- Loose, washable floor of a balance's weighing chamber. Spills must run off it and drain onto the coated deck below, away from the central opening to the weighing cell. It must also lead static charge to the metal housing.
- Datum, in mm: pan axis, y rearward; z = 0 on the deck.
- Supports at z 0.5: pads at (±72, ±60) and shoulders of two bare steel pins in the housing at (±51.5, 0). The pins go on upward, 4 across.
- Through the floor rise a collar, 17.4 across, and four ribs on the diagonals, from radius 30.4 to 43.4, 3.9 wide.
- Limits: deck x ±85.5; front glass y -75.3; rear wall an arc through (±80, 75) and (0, 97).
- Load: a ring of 0.45 N and a misplaced vessel of 1.2 N.
- Water, 70% ethanol, wiping. 3,000 a year.

Spills and ethanol call for stainless steel, and so does static charge: a painted plate would insulate itself from the pins. I laser-cut it from 1 mm 304 sheet and polish it, which also breaks the edges for the hand that wipes them. Under less than 2 N, flat sheet on six supports needs no folds.

Static charge can leave only through the pins, for the pads are coated. With the pins' shoulders just as high as the pads, at z 0.5, the path is not sure: a plate that bows up by 0.2 mm, as cut sheet may, lies on the pads and misses the pins, for its own weight bends it down by less than 0.1 mm. So I ask the pins' designer to raise the shoulders by 0.3 mm, to z 0.8, and I have the plate flattened within 0.2 mm after polishing. That leaves 0.1 mm for scatter in the pads' height. The plate then lies on both pins and, with its centre of mass 7 mm behind them, tips lightly onto the rear pads. A vessel set down at the front may tip it onto the front pads, but it stays on the pins.

The outline is 168 mm wide. It keeps 0.5 mm from the front glass and follows the rear wall's arc at about 1 mm. Liquid can run down all round, and the gap below the plate, from 0.3 mm at the rear edge to 1.2 mm at the front, lets it spread and dry on the deck.

The pins locate the plate in 4.6 mm holes, 0.3 mm clear all round. The other openings are wider, so that they never touch first: 18.6 mm around the collar, and 15.5 x 5.2 mm for each rib, which leaves about 0.6 mm or more. They drain as well. The collar stands above the floor, so liquid at its foot goes down outside it.

The part in OpenSCAD (millimetres):

```openscad
// Floor plate. Here z = 0 is its underside, 0.8 mm above the deck at the pins.

$fn = 96;

GLASS_T = 3;
PANE_Y = -76.8;
TOWER_FRONT_Y = 75;
BAY_X = 80;
BAY_Y = 97;
CHAMBER_X = 84;
PLATE_T = 1;  // flat within 0.2 mm, so that it lies on both pins
RING_PIN_X = 51.5;
COLLAR_D = 17;
RIBS = 4;
RIB_T = 3;
RIB_ROOT = [30.3, 44.6];

TOWER_GAP = 1;
CORNER_R = 2;
eps = 0.01;

front = PANE_Y + GLASS_T / 2 + 0.5;
back = TOWER_FRONT_Y - TOWER_GAP;

// The tower's concave wall is an arc through (+-BAY_X, TOWER_FRONT_Y) and (0, BAY_Y).
bay_rise = BAY_Y - TOWER_FRONT_Y;
bay_r = (BAY_X * BAY_X + bay_rise * bay_rise) / (2 * bay_rise);

module rounded_rectangle(size, r) {
    offset(r = r) offset(delta = -r) square(size, center = true);
}

// The part of the floor that reaches into the tower's concave wall.
module bay() {
    intersection() {
        translate([0, BAY_Y - bay_r]) circle(bay_r - TOWER_GAP, $fn = 720);
        translate([-CHAMBER_X, back - 1]) square([2 * CHAMBER_X, BAY_Y - back + 1]);
    }
}

module outline() {
    translate([0, (front + back) / 2])
        rounded_rectangle([2 * CHAMBER_X, back - front], CORNER_R);
    bay();
}

module openings() {
    circle(COLLAR_D / 2 + 0.8);
    for (i = [0 : RIBS - 1])
        rotate(45 + i * 360 / RIBS)
            translate([(RIB_ROOT[0] + RIB_ROOT[1]) / 2, 0])
                rounded_rectangle([RIB_ROOT[1] - RIB_ROOT[0] + 1.2, RIB_T + 2.2], 1);
    for (x = [-RING_PIN_X, RING_PIN_X])
        translate([x, 0]) circle(2.3);
}

difference() {
    linear_extrude(PLATE_T) outline();
    translate([0, 0, -eps]) linear_extrude(PLATE_T + 2 * eps) openings();
}
```
